- Brings the light of one status lamp from a circuit board at the back of a drive bay to the front of the drive's removable frame.
- Datums: the front face of the frame's lamp block, and the frame's underside.
- The block is 2.5 mm deep. It has two windows, each 1.5 mm wide and 2 mm high, with lower edges 7.5 and 11.5 mm up. Both show the same lamp.
- Behind the block, the frame's side wall gives a straight seat 7.5 mm up.
- The circuit board's face is 136.2 mm behind the datum. Keep at least 1.5 mm from it, because the frame slides in and out.
- The next bay's ledge is 14.5 mm up.
- Any plastic must be V-0.
- Yearly need: 16,000.

The windows lie one above the other, so a single flat strip on edge can feed both. It is 1.2 mm thick, 6 mm high and 134.2 mm long. Its lower edge sits on the frame's wall and its top ends 1 mm below the next ledge. The rear end stops 2 mm short of the circuit board.

At the front, a notch 2.4 mm high leaves two prongs that enter the windows and end flush with the block. The notch is 2.6 mm deep, 0.1 mm more than the block, so the prongs reach the front before the strip's shoulder touches.

Prongs as large as the windows, 1.5 mm wide and 2 mm high, would have no clearance: a strip that is cut slightly large, or from slightly thick sheet, wouldn't go in. The 1.2 mm sheet leaves 0.15 mm at each side. The prongs are 1.6 mm high, which leaves 0.2 mm above and below. The price is light: a prong's section is 1.2 x 1.6 = 1.92 mm², 36% less than the 3 mm² of its window.

Since the shape is flat, it needs no mould. A steel-rule die cuts it from clear polycarbonate sheet that is rated V-0 at 1.2 mm, and it is glued to the frame. The cut edges are less smooth than moulded ones and lose some light, and the prongs are smaller than their windows, so the brightness at the front has to be tested.

The part in OpenSCAD (millimetres):

```openscad
/*
Light guide.

x = 0 is the frame's middle, y = 0 lies 5 mm behind the front face of the lamp block, and z = 0 is the frame's underside.
*/

$fn = 96;

BAY_L = 131.2;
LIGHT_X = 36.2;
LIGHT_T = 1.2; // 0.3 less than the windows' width
LIGHT_Z = [[7.5, 9.5], [11.5, 13.5]]; // the windows
GAP = 0.2; // above and below each prong in its window

low = LIGHT_Z[0][0];
a = LIGHT_Z[0][1];
b = LIGHT_Z[1][0];
high = LIGHT_Z[1][1];

module guide() {
    translate([LIGHT_X - LIGHT_T / 2, 0, 0])
        rotate([90, 0, 90])
            linear_extrude(height = LIGHT_T)
                polygon([
                    [-5, low + GAP], [-2.4, low + GAP], [-2.4, low], [BAY_L - 2, low],
                    [BAY_L - 2, high], [-2.4, high], [-2.4, high - GAP], [-5, high - GAP],
                    [-5, b + GAP], [-2.4, b + GAP], [-2.4, a - GAP], [-5, a - GAP]
                ]);
}

guide();
```
